A 3 mm lead crosses a robot's elbow in a loop that rolls round the actuator as the arm bends. It must not snag, pull on its plug or hang into the sleeve.

Datum: the elbow's axis as z; x toward the hand of a straight arm; angles from x toward the crook.
- The actuator's case is 57 mm across and stands on a plate at z = -33. Allow for 60 °C on it.
- The plate offers two M3 threads at x = -41, y = -14 and -1.
- The lead leaves its plug at z = -21.5 and is to be tied down at about -30 degrees.
- The elbow bends 0 to 140 degrees. Meanwhile the loop's turning point moves from 115 to 185 degrees.
- The forearm's plate sweeps past at z = 14. The lead leaves the loop to a clip under that plate, with its middle at z = 11.75.
- Two a year.

The loop needs a curved trough round the case, a shape that printing makes directly. PETG is chosen because it softens only near 80 °C, above the warm case. The guide is printed standing on its floor.

The wall's inner radius is 34.5 mm. Against a case of 28.5 mm that leaves a channel 6 mm wide, twice the lead, so the lead rolls without jamming. The trough runs from -46 to 195 degrees, 10 past the loop's furthest point. Its wall rises to z = 8, so the forearm's plate clears it by 6 mm, and the lead that passes over it to the clip by 2.25 mm. Floor and wall are 2 mm thick, as the lead hardly loads them.

At -30 degrees a window of 9 x 5 mm is bridged by a 3 mm bar. The lead is tied to that bar, so the loop's pull ends there and not at the plug. A flat tab takes the two screws.

The model, in CadQuery:

```python
"""Elbow guide. A trough round the elbow's actuator, in which the lead's loop rolls. The lead is tied to the bar in its window."""

import cadquery as cq

DRIVE_D = 57
DRIVE_L = 66
DRIVE_SOCKET = (5.25, -29, -50)
DRIVE_PLUG = (9.5, 9, 9)
HUB_D = 38
BONE_T = 7
CROOK_Y = 4
GUIDE_R, GUIDE_T, GUIDE_TOP, GUIDE_SPAN, GUIDE_TIE, GUIDE_BAR = 34.5, 2, 8, (-46, 195), -30, 3  # the elbow lead's trough; span and tie in degrees round the actuator
CLEAR = {2: 2.4, 2.5: 2.9, 3: 3.4, 4: 4.5, 5: 5.5, 6: 6.6}


def box(x0, x1, y0, y1, z0, z1):
    return cq.Workplane("XY", origin=(x0, y0, z0)).box(x1 - x0, y1 - y0, z1 - z0, centered=False)


DRIVE_Z = DRIVE_L / 2
CRADLE_Z = (-DRIVE_Z - BONE_T, -DRIVE_Z)
GUIDE_SCREWS = [(-41, y) for y in (-14, -1)]
LEAD_Z_IN_ARM = DRIVE_Z + DRIVE_SOCKET[2] - DRIVE_PLUG[2] / 2

(start, end), z, inner, outer = GUIDE_SPAN, CRADLE_Z[1], DRIVE_D / 2 + 0.3, GUIDE_R + GUIDE_T

trough = (
    cq.Workplane("XZ")
    .polyline([(inner, z), (outer, z), (outer, GUIDE_TOP), (GUIDE_R, GUIDE_TOP), (GUIDE_R, z + GUIDE_T), (inner, z + GUIDE_T)])
    .close()
    .revolve(end - start, (0, 0), (0, 1))
    .rotate((0, 0, 0), (0, 0, 1), start)
)
plate = box(GUIDE_SCREWS[0][0] - 5, -DRIVE_D / 2 - 2, -HUB_D / 2, CROOK_Y, z, z + GUIDE_T)

tie = cq.Workplane("XZ", origin=(GUIDE_R + GUIDE_T / 2, 0, LEAD_Z_IN_ARM))
window = tie.box(4 * GUIDE_T, GUIDE_BAR + 6, 5).rotate((0, 0, 0), (0, 0, 1), GUIDE_TIE)
bar = tie.circle(GUIDE_BAR / 2).extrude(4, both=True).rotate((0, 0, 0), (0, 0, 1), GUIDE_TIE)

result = (
    trough.union(plate)
    .cut(window)
    .union(bar)
    .copyWorkplane(cq.Workplane("XY", origin=(0, 0, z + GUIDE_T)))
    .pushPoints(GUIDE_SCREWS)
    .hole(CLEAR[3], GUIDE_T + 1)
)
```
